The first axis of a welding robot needs a hard stop at each end of its turn. This part is the fixed half. Datum: the turning axis, and the floor of a pocket in the cast-iron base.

- The pocket is 64.1 mm wide and 14 mm deep. It starts at 111 mm radius, with 6.5 mm radii in its two inner corners, and is open outward.
- Its floor has two M8 threads, 16 mm deep, at 130 mm radius and 22 mm each side of the middle.
- A moving pin, 30 mm across its rubber sleeve, hangs at 135 mm radius. Its end is 16 mm above the pocket floor.
- The pin starts opposite the block. It must turn 170° freely each way and meet the block before 172°. In a crash it may bend by 30°, and is then renewed.
- A rotating ring of 115 mm radius passes from 16 mm up.
- At zero, a 6 mm gauge blade from above must find the block's middle.
- Force: 6.7 kN often, 27 kN in a crash.
- 400 a year.

Contact comes where half the tooth plus the sleeve's 15 mm spans the remaining angle. A 14 mm tooth gives asin(22 / 135) = 9.4°, so the pin meets the tooth at 170.6° on both sides. In a crash the 33 mm of pin above the contact bend by up to 30°, and the arm runs on by about 33 × tan 30° = 19 mm, or 8°.

The tooth rises 30 mm from the pocket floor and overlaps the pin by 14 mm. In a crash the bent pin leans over the tooth and bears near its top edge, about 18 mm above the root: 27,000 × 18 / (24 × 14² / 6) = 620 MPa. Mild steel would yield, so the block is milled from tempered 42CrMo4 bar, with 5.5 mm radii at the root. At this thickness it yields at 650 MPa at the least, so little is in hand.

Its foot is 64 mm wide and fits the pocket, whose walls take the side force. Two M8 screws, sunk 5 mm, keep it from tipping; in a crash one of them takes about 27 × 23.5 / 54 = 12 kN. The block is 24 mm thick and starts 3 mm outside the rotating ring. A slot across the tooth's top, 6 mm wide and 2 mm deep, receives the gauge blade.

The part in build123d (millimetres):

```python
"""J1 stop block. x runs across the pocket from its middle, y up from its floor, and z outward from the block's inner face, 118 mm from the turning axis."""

import math
from collections import namedtuple
from build123d import *

LEAD = 0.5  # chamfer at the mouth of every seat
CLEAR = {3: 3.4, 4: 4.5, 5: 5.5, 6: 6.6, 8: 9, 10: 11, 16: 18}
SINK = {3: 6.5, 4: 8, 5: 10, 6: 11, 8: 14.5, 10: 18, 16: 28}
WAYS = {"+X": (1, 0, 0), "-X": (-1, 0, 0), "+Y": (0, 1, 0), "-Y": (0, -1, 0), "+Z": (0, 0, 1), "-Z": (0, 0, -1)}
ZERO_SLOT = 6  # each joint has a slot in both its links; at zero a gauge blade enters the two at once


def seat(x, y, z, way, turn=0):
    """A place on a face; its z points out of the metal."""
    across = (0, 1, 0) if way[1] == "X" else (1, 0, 0)
    return Plane((x, y, z), across, WAYS[way]).location * Rot(0, 0, turn)


def up(z):
    return Pos(0, 0, z)


def lifted(places, z):
    return [p * up(z) for p in places]


def rect(x0, x1, y0, y1, r=0):
    return [(x0, y0, r), (x1, y0, r), (x1, y1, r), (x0, y1, r)]


def outline(points):
    """A closed wire through corners (x, y) or (x, y, radius)."""
    at, ends, edges = [Vector(p[0], p[1]) for p in points], [], []
    for k, p in enumerate(points):
        a, b = (at[k - 1] - at[k]).normalized(), (at[(k + 1) % len(at)] - at[k]).normalized()
        r, half = p[2] if len(p) > 2 else 0, math.acos(max(-1, a.dot(b))) / 2
        ends.append([at[k] + way * (r / math.tan(half)) for way in (a, b)])
        edges.append([Edge.make_three_point_arc(ends[k][0], at[k] + (a + b).normalized() * (r / math.sin(half) - r), ends[k][1])] if r else [])
    return Wire([e for k, arc in enumerate(edges) for e in (*arc, Edge.make_line(ends[k][1], ends[(k + 1) % len(at)][0]))])


def pad(points, height, face=Pos(), mode=Mode.ADD):
    add(face * Solid.extrude(Face(outline(points)), (0, 0, height)), mode=mode)


Cut = namedtuple("Cut", "kind at size depth was pitch", defaults=[0, 0])


def drilled(places, d, depth):
    return [Cut("drill", p, d, depth) for p in places]


def cleared(places, bolt, depth, sunk=0):
    """Clearance holes from the faces that the heads bear on, which lie so deep in counterbores."""
    return drilled(lifted(places, sunk), CLEAR[bolt], depth + sunk) + [Cut("sink", p * up(sunk), SINK[bolt], sunk) for p in places if sunk]


def pocketed(place, points, depth):
    return [Cut("pocket", place, points, depth)]


def zero_slot(place, length, depth):
    """It runs along the place's x."""
    return pocketed(place, rect(0, length, -ZERO_SLOT / 2, ZERO_SLOT / 2, 2.7), depth)


def cutter(cut):
    kind, at, size, depth, was, pitch = cut
    if kind in ("pocket", "skim"):
        return at * Solid.extrude(Face(outline(size)), (0, 0, -depth))
    r = size / 2
    profile = [(max(was / 2 - 4, 0), 0), (max(was / 2 - 4, 0), -depth), (r, -depth), (r, 0)]
    if kind == "pointed":
        profile[1] = (0, -depth - 0.3 * size)
    if kind == "seat":
        profile[3:] = [(r, -LEAD), (r + LEAD, 0)]
    if kind == "lead":
        profile[3] = (r + depth, 0)
    if kind == "spigot":
        profile[:2] = [(was / 2 - LEAD, 0), (was / 2, -LEAD), (was / 2, -depth)]
    if kind == "tap":
        core, floor = r - pitch / 2, -depth - 2 * pitch
        profile[1:2] = [(0, floor), (core, floor), (core, -depth)]
    return at * Solid.revolve(Plane.XZ * Face(outline(profile)), 360, Axis.Z)


def machine(cuts):
    if cuts:
        add([cutter(cut) for cut in cuts], mode=Mode.SUBTRACT)


STOP_BLOCK_T = 24
STOP_BLOCK_HALF = 32
STOP_BLOCK_BOLTS = (-22, 22)
STOP_BLOCK_SIDE = [(STOP_BLOCK_HALF, 0, 1), (STOP_BLOCK_HALF, 11, 1), (7, 11, 5.5), (7, 30, 2)]  # the tooth has 620 MPa at 27 kN
STOP_BLOCK_SHAPE = STOP_BLOCK_SIDE + [(-x, y, r) for x, y, r in STOP_BLOCK_SIDE[::-1]]
STOP_BLOCK_SEATS = [seat(x, 6, STOP_BLOCK_T / 2, "+Y") for x in STOP_BLOCK_BOLTS]
STOP_BLOCK_CUTS = cleared(STOP_BLOCK_SEATS, 8, 6, sunk=5) + zero_slot(seat(0, 30, -4, "+Y", -90), STOP_BLOCK_T + 8, 2)
points = STOP_BLOCK_SHAPE
thickness = STOP_BLOCK_T
cuts = STOP_BLOCK_CUTS

with BuildPart() as piece:
    pad(points, thickness)
    machine(cuts)

result = piece.part
```
